Please design the outboard half of a wheel fork for a field robot. The fork is split on its vertical centre plane because our press brake can't fold it whole, and the halves are joined there.

Datum: the middle of the leg's bolt square, on the leg's rear face. This half gets two M8 bolts, 50 mm outboard and 50 above and below. The axle lies 265 mm behind the datum, at its height. The hub needs 77 mm clear from the centre plane. The axle's end is M16 with horizontal flats 12 mm apart, and a nut clamps it at 80 N m. The hub holds a motor, whose peak torque of 80 N m tries to turn the axle; both halves share it. The wheel, 400 mm in diameter, must come out rearward.

Each wheel carries about 460 N at rest; allow three times that for jolts. Allow also 400 N sideways at the axle, shared by both halves. Wet soil and plants all round. Yearly need: 60.

One fold gives both faces: a web on the leg and a cheek back to the axle, laser-cut from stainless 304. The web is 156 mm high, 28 beyond the bolts' centres at top and bottom, and is welded to the other half along its inner edge.

The axle's slot is 12.2 mm wide and open to the rear, so the wheel slides out and the flats can't turn far. The nut's grip holds the motor's torque: it presses with about 25 kN, and friction of 0.12 on the cheek's two faces, at a mean radius of 12 mm, holds about 72 N m against this half's 40. The flats are only the backstop: alone, they would press on the slot's edges with up to 430 MPa and dent them, so the nut must be kept tight. The cheek tapers to 50 mm at its tip, 35 mm behind the axle. A triangular window saves about 0.35 kg.

Sideways load sets the thickness. With 200 N on this half and the axle clamped at both ends, the two bars beside the window see about 90 MPa at 5 mm. At 3 mm they would see about 245 and yield. Vertical jolts of 690 N give only about 10 MPa there, because the cheek is deep in that direction.

CAD program (CadQuery, mm):

```python
"""Outer cheek. Half of a drive fork; the two halves are welded down the middle of the web, behind the leg."""

import math

import cadquery as cq

CLEAR = {3: 3.4, 4: 4.5, 5: 5.5, 6: 6.6, 8: 9, 10: 11}  # clearance holes
PORTAL = 720
PITCH = 100
ROW = (-PITCH / 2, PITCH / 2)
AXLE_Y = 985
FORK_W, FORK_H, FORK_T, FORK_TIP, FORK_NOSE = 164, 156, 5, 50, 35
FORK_REACH = AXLE_Y - PORTAL
FORK_WINDOW = ((36, -50), (222, 0), (36, 50))
AXLE_FLATS = 12
SLOT_PLAY = 0.2

half, end = FORK_W / 2, FORK_REACH + FORK_NOSE

# folded sheet, with a square bend of one thickness inside radius
sheet = (
    cq.Workplane("XY", origin=(0, 0, -FORK_H / 2))
    .polyline([(0, 0), (half, 0), (half, end), (half - FORK_T, end), (half - FORK_T, FORK_T), (0, FORK_T)])
    .close()
    .extrude(FORK_H)
    .edges(cq.NearestToPointSelector((half - FORK_T, FORK_T, 0)))
    .fillet(FORK_T)
    .edges(cq.NearestToPointSelector((half, 0, 0)))
    .fillet(2 * FORK_T)
)

# side outline of the arm
arm = (
    cq.Workplane("YZ")
    .polyline([
        (-1, -FORK_H / 2), (30, -FORK_H / 2), (end, -FORK_TIP / 2),
        (end, FORK_TIP / 2), (30, FORK_H / 2), (-1, FORK_H / 2),
    ])
    .close()
    .extrude(FORK_W)
    .edges("|X")
    .edges(">Y")
    .fillet(10)
)

window = cq.Workplane("YZ").polyline(FORK_WINDOW).close().extrude(FORK_W).edges("|X").fillet(6)

# axle slot, open at the nose, with a round bottom between the flats
axle_r = 8.1
flat = (AXLE_FLATS + SLOT_PLAY) / 2
bottom = FORK_REACH - math.sqrt(axle_r**2 - flat**2)
slot = (
    cq.Workplane("YZ")
    .moveTo(end + 1, -flat)
    .lineTo(bottom, -flat)
    .threePointArc((FORK_REACH - axle_r, 0), (bottom, flat))
    .lineTo(end + 1, flat)
    .close()
    .extrude(FORK_W)
)

holes = (
    cq.Workplane("XZ", origin=(0, -FORK_T, 0))
    .pushPoints([(ROW[1], z) for z in ROW])
    .circle(CLEAR[8] / 2)
    .extrude(-2 * FORK_T)
)

result = sheet.intersect(arm).cut(window).cut(slot).cut(holes)
```
